Between the tilting and the rotating half of a slab lifter lies a slewing ring, and this part carries it from above. Zero is the rotation axis.

- Slewing ring: outer race 210 mm, held from below by twelve M8 screws on a 187 mm circle, the first at 3 degrees from x. They reach 8.6 mm beyond the race. The inner race, 90 mm bore and up to 147.5 mm across, turns and must not rub.
- Centre: a 30 mm rotary union passes through. Its keeper lies on top with three M5 screws on 47 mm, the first at 90 degrees.
- On top: a 12 mm plate at x = -44.5 to -32.5, y = 15 to 100, and a 15 mm plate at x = 56.5 to 71.5, y = ±84, are welded on.
- It is lowered through a ring gear with 236 mm between the tooth tips.

Load: 5.4 kN and a moment of 490 N m. 500 a year.

A disc of 12 mm S355, cut by laser, takes the two welded plates and the threads. At 228 mm across it passes the ring gear with 4 mm all round and leaves a 9 mm rim outside the bearing.

The bearing's seat is a recess of 210.04 mm, 2 mm deep, so the race is centred by the rim and not by its screws. It is milled after welding, because the welds pull the disc out of flat. Inside 156 mm the recess is 1 mm deeper, which keeps the inner race free.

Under the recess 10 mm of steel is left for the M8 threads, more than the screws' 8.6 mm. The moment loads the worst screw with 4 × 490 / (12 × 0.187) = 870 N, little for M8.

An 86 mm hub keeps its full thickness inside the bearing's bore and holds the M5 threads. The 34 mm centre hole leaves 2 mm round the union.

The model, in CadQuery:

```python
"""Carrier disc."""

import cadquery as cq

DISC_D = 228
DISC_T = 12
DISC_HUB = 86
DISC_RELIEF = 156
UNION_HOLE = 34
BEARING_OD = 210
OUTER_PCD = 187
BEARING_SCREWS = 12
OUTER_PHASE = 3
SEAT_DEPTH = 2
RELIEF = 1
PILOT_PLAY = 0.04
UNION_PCD = 47


def ring(outer_d, inner_d, height):
    return cq.Workplane("XY").circle(outer_d / 2).circle(inner_d / 2).extrude(height)


disc = (
    cq.Workplane("XY")
    .circle(DISC_D / 2)
    .extrude(DISC_T)
    .cut(ring(BEARING_OD + PILOT_PLAY, DISC_HUB, SEAT_DEPTH))
    .cut(ring(DISC_RELIEF, DISC_HUB, SEAT_DEPTH + RELIEF))
)

result = (
    disc.faces(">Z")
    .workplane(origin=(0, 0, DISC_T))
    .hole(UNION_HOLE)
    .polarArray(OUTER_PCD / 2, OUTER_PHASE, 360, BEARING_SCREWS)
    .hole(8)
    .polarArray(UNION_PCD / 2, 90, 360, 3)
    .hole(5)
)
```
